- Foot plate of a free-standing garden bell. It spreads the load on a paving slab; at most 280 mm across.
- A solid round base, 177.8 mm across, stands centred on its top face and is welded to it all round.
- That base has a central spigot, 124 mm across and 5 mm long, pointing down. It must not touch the ground.
- Four M8 anchor screws pass down to the ground on a 100 mm circle about the same centre.
- Rainwater comes down through the base at the centre and must get out from under the foot.
- The whole weighs 27.9 kg; the swinging bell tips it with up to 24 Nm.
- Outdoors all year. 24 a year.

The foot's radius decides whether the bell stays up. At 254 mm across it rights with 27.9 × 9.81 × 0.127 = 34.8 Nm against 24 Nm, and stays inside the 280 mm limit.

I laser-cut it from 9.53 mm mild steel plate. One central hole of 124.8 mm centres the spigot with 0.8 mm of play, and the anchor screws pass through it too. The spigot's end stays 4.5 mm above the ground, which leaves a shallow room for the water.

A gutter 11.1 mm wide and 3 mm high, milled across the underside, leads out of that room on two opposite sides. Two 9 mm holes, 150 mm apart, hold the plate down for that milling. The base covers them afterwards.

The model, in CadQuery:

```python
"""Base flange."""

import cadquery as cq

flange_d, flange_t = 254, 9.53
spigot_d = 124
spigot_play = 0.8
gutter_w = 11.113
gutter_h = 3
jig_span, jig_hole = 150, 9  # two holes under the base hold the flange while its gutter is milled

# the gutter runs out past the rim on both sides
gutter = cq.Workplane("XY").rect(gutter_w, 2 * flange_d).extrude(gutter_h)

result = (
    cq.Workplane("XY")
    .circle(flange_d / 2)
    .circle((spigot_d + spigot_play) / 2)
    .extrude(flange_t)
    .pushPoints([(-jig_span / 2, 0), (jig_span / 2, 0)])
    .circle(jig_hole / 2)
    .cutThruAll()
    .cut(gutter)
)
```
